- Holds a slim suction stem on the axis of a robot's tool flange.
- Datum: the flange face, heights negative toward the stem.
- Flange: ISO 9409-1-50-4-M6. Four M6 threads 8.5 mm deep on a 50 mm circle at 45°, 135°, 225° and 315°; 31.5 mm H7 recess, 6.5 mm deep; 6 mm pin hole at 180° on the same circle; outside 63 mm.
- Stem: 14 mm across, with an M8 stud 12 mm long.
- The whole tool weighs about 0.2 kg and lifts parts of a few grams.
- It must return to the same place after a tool change.
- Room: no wider than the flange, and at most 30 mm below its face.
- Indoors, wiped clean. 600 a year.

The load is slight; position is what counts. A spigot of 31.47 mm, 3 mm high, centres the adapter in the flange's recess. A 6 mm pin in a reamed hole at 180° fixes its angle.

The plate is 62.5 mm across and 11.5 mm thick. Its M6 heads sink into 10.5 mm wells with 5 mm of metal under them, so M6 × 12 screws engage 7 mm of the flange's 8.5 mm thread.

Below the plate a 38 mm boss carries the stem. At that diameter it stays 0.75 mm clear of the screw wells, so a straight key still reaches every screw. The M8 thread is 15 mm deep, so the 12 mm stud seats on its shoulder and not on the hole's bottom. A 10 mm slot is milled into one side of the boss's end face.

6061-T6 keeps weight off the wrist. The piece is turned, then drilled and milled.

CAD program (OpenSCAD, mm):

```openscad
// Tool adapter.

$fn = 96;

PLAY = 0.03;  // H7/g6 spigots, off the shaft
LEAD_IN = 0.4;
PITCH = 1.25;  // M8
TAP_DRILL = 6.8;  // M8
CLEARANCE = 6.6;  // M6
ISO_FLANGE = 63;
ISO_CIRCLE = 50;
ISO_RECESS = 31.5;
ISO_PIN = 6;
ISO_PIN_DEPTH = 6;
ISO_SCREWS = [45, 135, 225, 315];
ADAPTER_PLATE = 11.5;
ADAPTER_BOSS = 38;
ADAPTER_HEIGHT = 27;
ADAPTER_SLOT = 10;
ADAPTER_SLOT_DEPTH = 3.5;
ADAPTER_SEAT = 5;
ADAPTER_WELL = 10.5;
STEM_STUD = 12;
eps = 0.01;

// Corners (diameter, z) of a turned profile; a third number breaks that corner by so much.
function broken(profile) =
    let (n = len(profile))
    [for (k = [0 : n - 1])
        let (p = profile[k], corner = [p[0] / 2, p[1]])
        each len(p) < 3
            ? [corner]
            : [for (to = [profile[(k + n - 1) % n], profile[(k + 1) % n]])
                let (side = [to[0] / 2, to[1]] - corner)
                corner + side * p[2] / norm(side)]];

function point(d) = d / 2 / tan(59);

module turned(profile) {
    rotate_extrude() polygon(broken(profile));
}

module stepped_hole(d, depth, drill, drilled) {
    turned([[0, eps], [d, eps], [d, -depth], [drill, -depth],
            [drill, -drilled], [0, -drilled - point(drill)]]);
}

module tapped(d, depth) {
    stepped_hole(d, depth, TAP_DRILL, depth + 2 * PITCH);
}

module reamed(d, depth) {
    stepped_hole(d, depth, d - 0.2, depth + 0.6);
}

module screw_hole() {
    translate([0, 0, -ADAPTER_PLATE - eps])
        cylinder(d = ADAPTER_WELL, h = ADAPTER_PLATE - ADAPTER_SEAT + eps);
    translate([0, 0, -ADAPTER_PLATE])
        cylinder(d = CLEARANCE, h = ADAPTER_PLATE + eps);
}

module slot() {
    translate([-ADAPTER_BOSS / 2, 0, -ADAPTER_HEIGHT - eps])
        linear_extrude(ADAPTER_SLOT_DEPTH + eps)
            hull()
                for (x = [-ADAPTER_SLOT / 2, ADAPTER_SLOT / 2])
                    translate([x, 0]) circle(d = ADAPTER_SLOT);
}

tool_adapter_profile = [
    [0, -ADAPTER_HEIGHT],
    [ADAPTER_BOSS, -ADAPTER_HEIGHT, LEAD_IN],
    [ADAPTER_BOSS, -ADAPTER_PLATE],
    [ISO_FLANGE - 0.5, -ADAPTER_PLATE, LEAD_IN],
    [ISO_FLANGE - 0.5, 0, LEAD_IN],
    [ISO_RECESS - PLAY, 0],
    [ISO_RECESS - PLAY, 3, LEAD_IN],
    [0, 3]
];

difference() {
    turned(tool_adapter_profile, $fn = 192);
    for (a = ISO_SCREWS)
        rotate([0, 0, a]) translate([ISO_CIRCLE / 2, 0, 0]) screw_hole();
    translate([-ISO_CIRCLE / 2, 0, 0]) reamed(ISO_PIN, ISO_PIN_DEPTH);
    translate([0, 0, -ADAPTER_HEIGHT]) rotate([180, 0, 0]) tapped(8, STEM_STUD + 3);
    slot();
}
```
